- Guides a toy helicopter's rotor tube at each end of a moulded nylon tower. Datum: the tower's end face.
- Tower: 3.15 mm bore, 2.2 mm deep, then a 2.6 mm bore; about 4.8 mm across outside.
- Tube: brass, 2.2 ±0.0125 mm, turning at up to 4,300 rpm.
- A rotating plastic hub, 3.8 mm across, faces the lower end from 0.7 mm away. A 3.5 mm spacer faces the upper end from 0.8 mm. Some end float must remain.
- Loads: 0.8 N sideways from the gears; 0.3 N of rotor lift along the axis, from the hub.
- Dry indoor use; the nylon swells in damp air.
- 400,000 a year.

The tube slides at π × 2.2 mm × 72 per second = 0.5 m/s. Nylon alone would change its bore with the damp, so I use phosphor bronze, turned from bar in one chucking so that seat and bore run true.

The bore is 2.25 mm, which leaves 0.05 mm on the tube. Over its 2.2 mm of straight length the side load makes 0.8 / (2.2 × 2.2) = 0.17 MPa, which is light for oiled bronze. Solid bronze holds no oil of its own and would wear fast if it ran dry on brass, so each bush gets a small drop of light, plastic-safe oil at its flange once the tube is through. The tube's upper end must stay dry: the rotor is pressed on there afterwards, and friction holds it against its lift.

The seat is 3.2 mm across and 2 mm long, knurled, and 0.05 mm larger than the tower's bore. A 0.15 mm chamfer starts it. A flange 4.2 mm across and 0.5 mm thick stops it on the tower and takes the lift from the hub. It leaves 0.2 mm of float below and 0.3 mm above. The bore opens by 0.3 mm a side at the flange, which guides a tube that enters from that side.

The model, in build123d:

```python
"""Mast bush. Its seat is knurled; the flange's shoulder lies on z = 0."""

from build123d import *

UP = (Align.CENTER, Align.CENTER, Align.MIN)
DOWN = (Align.CENTER, Align.CENTER, Align.MAX)
LEAD_IN, FINE_LEAD_IN = 0.3, 0.15  # the bore's mouth opens by the first a side; the second chamfers the seat's end
BUSH_D, BUSH_L, BUSH_BORE, BUSH_FLANGE_D, BUSH_FLANGE = 3.2, 2, 2.25, 4.2, 0.5


def lead_in(mouth, inward, d, side=LEAD_IN):
    """The chamfer at the mouth of a bore of that diameter."""
    return Solid.make_cone(d / 2 + side, d / 2, LEAD_IN, Plane(mouth, z_dir=inward))


with BuildPart() as bush:
    Cylinder(BUSH_D / 2, BUSH_L, align=DOWN)
    chamfer(bush.edges().group_by(Axis.Z)[0], FINE_LEAD_IN)
    Cylinder(BUSH_FLANGE_D / 2, BUSH_FLANGE, align=UP)
    Hole(BUSH_BORE / 2)
    add(lead_in((0, 0, BUSH_FLANGE), (0, 0, -1), BUSH_BORE), mode=Mode.SUBTRACT)

result = bush.part
```
